- Main frame of a small tracked classroom robot; it carries motors, idler axles, circuit board and a turning head. 2,000 a year.
- Datum: floor under the car's middle; x right, y forward, z up.
- Gear motors, 24.4 mm across: faces at x = ±45.5, z = 25.5; right one at y = -41.8, left one at y = +41.8. Boss 7 mm, two M3 threads 17 apart along y.
- Idler axles, M3: same height, opposite ends; adjustable 2 mm inward and 3 mm outward.
- Upper mounting level z = 47. M2.5 studs at (±25.5, -58.5) and (±32, 23); M2.5 servo posts at (±12.7, 37.2) and (±12.7, 56.2).
- Servo foot, 12.2 x 22.8 mm, centred at y = 46.7, dips 0.4 mm below that level; its lead leaves forward and down.
- Other leads come down near y = -12.
- Room: x within ±48, nothing below z = 12; a sensor board inside reaches y = 64.
- Each wheel brings 11.8 N, 18.5 mm outside the wall.
- Children use it: friendly front, no paint to chip. Our brake makes straight bends only.

Everything mounts on one level or on two upright sides, so a single sheet will do: a deck with four walls folded down, laser cut and bent. I take 2 mm 5052-H32, which bends to a 2 mm inside radius without cracking. Each wheel puts 11.8 × 18.5 = 218 N mm into a wall; over a strip 20 mm wide that is 16 MPa.

The box is 95 x 133 mm and 33.5 mm high, so its walls end at z = 13.5. The corners stay open, which keeps the four bends apart.

Each side wall has a 7.2 mm hole for the motor's boss between two screw holes, and a slot with 5 mm of travel for the idler. The deck has a 44 x 14 mm slot for leads and a window for the servo. A notch for the servo's lead stops about one sheet thickness short of the front bend. That is less than the usual two, so its edge will bulge a little, which does a lead no harm. The two rear stud holes, at y = -58.5, also come too close: their edges lie 2.55 mm from the rear bend, where 4 mm is needed, and bending would pull them out of shape. So I leave them out of the laser cutting and have them drilled 2.9 mm after bending and before anodising, in a jig set on the two front stud holes.

The face is cut through the front wall, and anodising gives the colour. Spare holes in deck, sides and rear are left for add-ons. The six in the rear wall are centred at z = 29, which leaves 4.05 mm between the upper three and the bend; 0.5 mm higher, they would end 3.55 mm from it, again short of 4 mm. The model below shows the finished box, so it has the two drilled stud holes too.

The part in CadQuery (millimetres):

```python
"""Chassis box."""

import math

import cadquery as cq

SIDES = (-1, 1)  # left, right
SHEET = 2  # thickness
CLEAR_M25 = 2.9
CLEAR_M3 = 3.2
PITCH = 7.6
RUN_LINKS = 11
WHEELBASE = RUN_LINKS * PITCH
AXLE_Z = 25.5
BOX_W, BOX_L, BOX_H, BEND_R = 95, 133, 33.5, 2
DECK_Z = 47
DECK_W, DECK_L = BOX_W - 2 * (BEND_R + SHEET), BOX_L - 2 * (BEND_R + SHEET)
WALL_X = BOX_W / 2
SPARE_DECK_HOLES = [(s * x, y) for s in SIDES for x, y in ((14.5, -57), (30, 40.5), (30, 50.5))]
CABLE_SLOT_Y, CABLE_SLOT_L, CABLE_SLOT_W = -12, 44, 14  # under the circuit board
LEAD_NOTCH_W, LEAD_NOTCH_Y = 5, 60.4  # ends one thickness short of the front bend
REAR_HOLES_Z, REAR_HOLES_PITCH = 29, (8, 17)  # the upper row ends two thicknesses short of the bend
SPARE_MOTOR_Z, SPARE_SCREWS_Y, SPARE_SCREWS_PITCH = 27.5, -2, 17
SPARE_MOTOR_HOLES = ((-11.5, 4), (-21.5, 7))  # y, diameter
SIDE_SLOT_Y, SIDE_SLOT_L, SIDE_SLOT_W = 8.5, 8, 4.5
TENSION_IN, TENSION_OUT = 2, 3  # slot of the idler's axle: inward to close the track, outward for scatter and wear
EYE_X, EYE_Z, EYE_D, NOSE_Z, NOSE_D = 9, 32, 5, 28, 8
SMILE_X, SMILE_Z, CHIN_Z, SMILE_W = 13, 28, 19.5, 2
BROW_HALF, BROW_Z, BROW_RISE, BROW_W = 4.3, 36.6, 1.6, 1.6
MOTOR_BOSS_D = 7
MOTOR_SCREWS = 17
BOARD_HOLES = [(s * x, y) for x, y in ((25.5, -58.5), (32, 23)) for s in SIDES]  # the rear two are not laser cut, but drilled after bending
PAN_Y = 52
SERVO_L = 22.8
SERVO_W = 12.2
SERVO_AXIS = 6.1
SERVO_MID = SERVO_AXIS - SERVO_L / 2
SERVO_Y = PAN_Y + SERVO_MID
SERVO_POSTS = [(s * 12.7, SERVO_Y + t * 9.5) for s in SIDES for t in SIDES]


def deck_cutouts():
    """Seen from above."""
    holes = (
        cq.Workplane("XY", origin=(0, 0, DECK_Z))
        .pushPoints(BOARD_HOLES + SERVO_POSTS + SPARE_DECK_HOLES)
        .circle(CLEAR_M25 / 2)
        .pushPoints([(0, CABLE_SLOT_Y)])
        .slot2D(CABLE_SLOT_L, CABLE_SLOT_W)
        .extrude(-SHEET)
    )
    servo = (
        cq.Workplane("XY", origin=(0, SERVO_Y, DECK_Z))
        .rect(SERVO_W + 1, SERVO_L + 1)
        .extrude(-SHEET)
        .edges("|Z")
        .fillet(1)
    )
    notch = (
        cq.Workplane("XY", origin=(0, LEAD_NOTCH_Y - LEAD_NOTCH_W, DECK_Z))
        .rect(LEAD_NOTCH_W, 2 * LEAD_NOTCH_W)
        .extrude(-SHEET)
        .edges("|Z")
        .fillet(1.5)
    )
    return holes.union(servo).union(notch)


def side_cutouts(side):
    """In y and z. The right motor is at the rear, the left one at the front."""
    motor_y = -side * WHEELBASE / 2
    cutouts = (
        cq.Workplane("YZ", origin=(side * WALL_X, 0, 0))
        .pushPoints([(motor_y, AXLE_Z)])
        .circle(MOTOR_BOSS_D / 2 + 0.1)
        .pushPoints([(motor_y + s * MOTOR_SCREWS / 2, AXLE_Z) for s in SIDES])
        .circle(CLEAR_M3 / 2)
        .pushPoints([(side * (WHEELBASE + TENSION_OUT - TENSION_IN) / 2, AXLE_Z)])
        .slot2D(TENSION_IN + TENSION_OUT + CLEAR_M3, CLEAR_M3)
        .pushPoints([(SPARE_SCREWS_Y, SPARE_MOTOR_Z + s * SPARE_SCREWS_PITCH / 2) for s in SIDES])
        .circle(CLEAR_M25 / 2)
    )
    for y, d in SPARE_MOTOR_HOLES:
        cutouts = cutouts.pushPoints([(y, SPARE_MOTOR_Z)]).circle(d / 2)
    return (
        cutouts.pushPoints([(SIDE_SLOT_Y, SPARE_MOTOR_Z)])
        .slot2D(SIDE_SLOT_L, SIDE_SLOT_W)
        .extrude(-side * SHEET)
    )


def arc_slot(cutouts, x, z, half, rise, width):
    """Round-ended slot along an arc from (x - half, z) over (x, z + rise) to (x + half, z)."""
    radius = (half**2 + rise**2) / (2 * abs(rise))
    center_z = z + rise - math.copysign(radius, rise)

    def rim(dx, dz, offset):
        k = (radius + offset) / radius
        return (x + k * dx, center_z + k * (z + dz - center_z))

    w = width / 2
    return (
        cutouts.moveTo(*rim(-half, 0, w))
        .threePointArc(rim(0, rise, w), rim(half, 0, w))
        .tangentArcPoint(rim(half, 0, -w), relative=False)
        .threePointArc(rim(0, rise, -w), rim(-half, 0, -w))
        .tangentArcPoint(rim(-half, 0, w), relative=False)
        .close()
    )


def front_cutouts():
    """The smiling face, in x and z."""
    cutouts = (
        cq.Workplane("XZ", origin=(0, BOX_L / 2, 0))
        .pushPoints([(0, NOSE_Z)])
        .circle(NOSE_D / 2)
        .pushPoints([(-EYE_X, EYE_Z), (EYE_X, EYE_Z)])
        .circle(EYE_D / 2)
    )
    cutouts = arc_slot(cutouts, 0, SMILE_Z, SMILE_X, CHIN_Z - SMILE_Z, SMILE_W)
    for x in (-EYE_X, EYE_X):
        cutouts = arc_slot(cutouts, x, BROW_Z, BROW_HALF, BROW_RISE, BROW_W)
    return cutouts.extrude(SHEET)


def rear_cutouts():
    """In x and z."""
    return (
        cq.Workplane("XZ", origin=(0, -BOX_L / 2, REAR_HOLES_Z))
        .rarray(*REAR_HOLES_PITCH, 3, 2)
        .circle(CLEAR_M25 / 2)
        .extrude(-SHEET)
    )


def channel(plane, across, along):
    """Deck with two opposite walls."""
    outer, inner = across / 2, across / 2 - SHEET
    bottom, ceiling = DECK_Z - BOX_H, DECK_Z - SHEET
    outer_r = BEND_R + SHEET
    return (
        cq.Workplane(plane)
        .moveTo(-outer, bottom)
        .lineTo(-outer, DECK_Z - outer_r)
        .tangentArcPoint((-outer + outer_r, DECK_Z), relative=False)
        .lineTo(outer - outer_r, DECK_Z)
        .tangentArcPoint((outer, DECK_Z - outer_r), relative=False)
        .lineTo(outer, bottom)
        .lineTo(inner, bottom)
        .lineTo(inner, ceiling - BEND_R)
        .tangentArcPoint((inner - BEND_R, ceiling), relative=False)
        .lineTo(-inner + BEND_R, ceiling)
        .tangentArcPoint((-inner, ceiling - BEND_R), relative=False)
        .lineTo(-inner, bottom)
        .close()
        .extrude(along / 2, both=True)
    )


box = channel("XZ", BOX_W, DECK_L).union(channel("YZ", BOX_L, DECK_W))
box = box.cut(deck_cutouts())
for side in SIDES:
    box = box.cut(side_cutouts(side))
box = box.cut(front_cutouts()).cut(rear_cutouts())

result = box
```
